Under the body of a mechanical horse lies a moving frame with two side rails, 40 mm square and 240 mm apart between inner faces. A crosspiece near each end joins them and carries, at its middle, a bearing block in which the body rocks. The front one bears up to 2 kN there. The rear one, which also has the plate of the motor that rocks and holds the body welded under it, bears 1 kN and, when somebody mounts by one stirrup, a rocking couple of 371 N m in its own upright plane. The frame is tossed up and down with the horse, so weight counts; 80 are needed a year.

Both places get the same plain length of S235 tube, 40 x 40 x 4, sawn to 240 mm. It matches the rails, so top and bottom faces come out level. The upright welds meet the rails' flat sides; those along top and bottom lie over the rails' rounded edges, of 6 mm radius, and must fill the groove there.

At the front, 2,000 x 240 / 4 = 120 N m over about 5,800 mm³ gives 21 MPa. At the rear the couple splits to both sides, 186 N m or 32 MPa, and the 1 kN adds about 10. That leaves ample room for the welds, which are the weaker place under repeated load.

There are no holes. The bearing's pad is welded on top, and drilling and tapping are done there instead, so the tube keeps its full section where the moment is greatest. It is powder-coated with the whole frame.

The model, in CadQuery:

```python
"""Carrier cross."""

import cadquery as cq

CARRIER_TUBE, CARRIER_WALL, CARRIER_CORNER, CARRIER_Y = 40, 4, 6, 140


def carrier_tube(length):
    """Square tube along y, centred on the origin."""
    bore = CARRIER_TUBE - 2 * CARRIER_WALL
    outside = cq.Workplane("XY").box(CARRIER_TUBE, length, CARRIER_TUBE).edges("|Y").fillet(CARRIER_CORNER)
    inside = cq.Workplane("XY").box(bore, length, bore).edges("|Y").fillet(CARRIER_CORNER - CARRIER_WALL)
    return outside.cut(inside)


result = carrier_tube(2 * CARRIER_Y - CARRIER_TUBE)
```
